A small gear motor tilts a pair of instrument pods through this gear, which sits on their common shaft. Sixty a year, indoors, greased lightly.

Axial positions count outward from the face of the side plate, and angles anticlockwise from the key, seen from outside with the pods level:
- shaft 20 mm, with a 4 x 4 x 12 key standing 1.5 mm proud; room from 0 to 14 mm, where the pod's hub begins;
- pinion: 18 teeth, module 1, toothed from 7 to 14 mm, 36 mm from the shaft's axis;
- torque 2.7 N m, 5.4 at peak;
- two fixed 4 mm stop pins in the plate, on a 20.5 mm radius at 103.8 and 316.2 degrees, reach out to 5.5 mm; the gear must meet them 95 degrees either side of level;
- a home switch, its face at 5 mm and 20.2 mm from the axis, at 29.7 degrees, needs a steel target 1 mm away when the pods are level, one that passes the stop pins.

The centre distance fixes 54 teeth, a 3:1 step. I make the toothed rim 7 mm wide to match the pinion, and add a hub 33 mm across and 6 mm long toward the plate. The hub is small enough to turn inside the stop pins, whose inner edges lie at 18.5 mm radius.

At peak torque a tooth carries 5.4 / 0.027 = 200 N, about 70 MPa at its root, and the key's flank sees about 50 MPa. 7075 takes both and is light. Hard anodising gives the teeth a wearing surface.

Two 4 mm press holes go through the rim, inside the tooth roots. One, at 210 degrees, takes a long pin that meets the stops; it sweeps from 115 to 305 degrees and so never reaches the switch. The other takes a steel pin that stands 1 mm out as the switch's target, so it clears the stop pins by 0.5 mm.

A tapped M4 hole in the hub puts a set screw on the key. The blank is turned and hobbed, the keyway is broached, and the holes are drilled in a jig, the two for the pins then reamed to 3.98 mm.

The part in CadQuery (millimetres):

```python
"""Tilt gear. z runs outward along the shaft, and the side plate's face lies at z = 40; the key is on +y."""

import math
import cadquery as cq

KEYS = {20: (4, 7.5)}
KEY_GAP = 0.3  # over a key, in its hub
BREAK = 0.4  # chamfer on turned corners
DOWEL = 4
TIGHT = 0.02
BACKLASH = 0.08
HEAD_MODULE = 1
TILT_TEETH = 54
HEAD_GEAR_W = 7
TILT_SWITCH = (-10, 17.5)
TILT_PIN_R = 20.5
TILT_PIN_ANGLE = 300
TILT_GEAR = (41, [(33, 47), (TILT_TEETH + 2, 54)], [(20.02, 54)])  # start, outside, inside


def polar(r, degrees):
    return r * math.cos(math.radians(degrees)), r * math.sin(math.radians(degrees))


def tooth_gaps(module, teeth, start, end):
    """Involute teeth of 20 degrees, one of them on +x."""
    pitch_r, angle = module * teeth / 2, math.radians(20)
    base, tip, root = pitch_r * math.cos(angle), pitch_r + 1.05 * module, pitch_r - 1.25 * module

    def flank(r, side):
        roll = math.acos(min(1, base / r))
        return polar(r, side * math.degrees((math.pi / 2 + BACKLASH) / teeth - math.tan(angle) + angle + math.tan(roll) - roll))

    gap = (
        cq.Workplane("XY", origin=(0, 0, start))
        .moveTo(*flank(root, -1))
        .threePointArc(flank(pitch_r, -1), flank(tip, -1))
        .lineTo(tip + module, 0)
        .lineTo(*flank(tip, 1))
        .threePointArc(flank(pitch_r, 1), flank(root, 1))
        .close()
        .extrude(end - start)
        .val()
    )
    return cq.Workplane("XY").polarArray(0, 180 / teeth, 360, teeth).eachpoint(lambda loc: gap.moved(loc))


start, outside, inside = TILT_GEAR
(hub_d, shoulder), (tip_d, end) = outside
hub_r, tip_r, bore_r = hub_d / 2, tip_d / 2, inside[0][0] / 2

wheel = (
    cq.Workplane("XZ")
    .polyline([
        (bore_r + BREAK, start),
        (hub_r - BREAK, start),
        (hub_r, start + BREAK),
        (hub_r, shoulder),
        (tip_r - BREAK, shoulder),
        (tip_r, shoulder + BREAK),
        (tip_r, end - BREAK),
        (tip_r - BREAK, end),
        (bore_r + BREAK, end),
        (bore_r, end - BREAK),
        (bore_r, start + BREAK),
    ])
    .close()
    .revolve(360, (0, 0, 0), (0, 1, 0))
)
wheel = wheel.cut(tooth_gaps(HEAD_MODULE, TILT_TEETH, shoulder, end))

# set screw
wheel = wheel.cut(cq.Workplane("XZ", origin=(0, 0, start + 3)).circle(4 / 2).extrude(-20))

# keyway
size, floor = KEYS[20]
wheel = wheel.cut(
    cq.Workplane("XY", origin=(0, 0, start)).box(size, floor + size + KEY_GAP, end - start, centered=(True, False, False))
)

# for the pin that the home switch sees, and the stop pin
wheel = wheel.cut(
    cq.Workplane("XY", origin=(0, 0, end))
    .pushPoints([TILT_SWITCH, polar(TILT_PIN_R, TILT_PIN_ANGLE)])
    .circle((DOWEL - TIGHT) / 2)
    .extrude(-HEAD_GEAR_W)
)

result = wheel
```
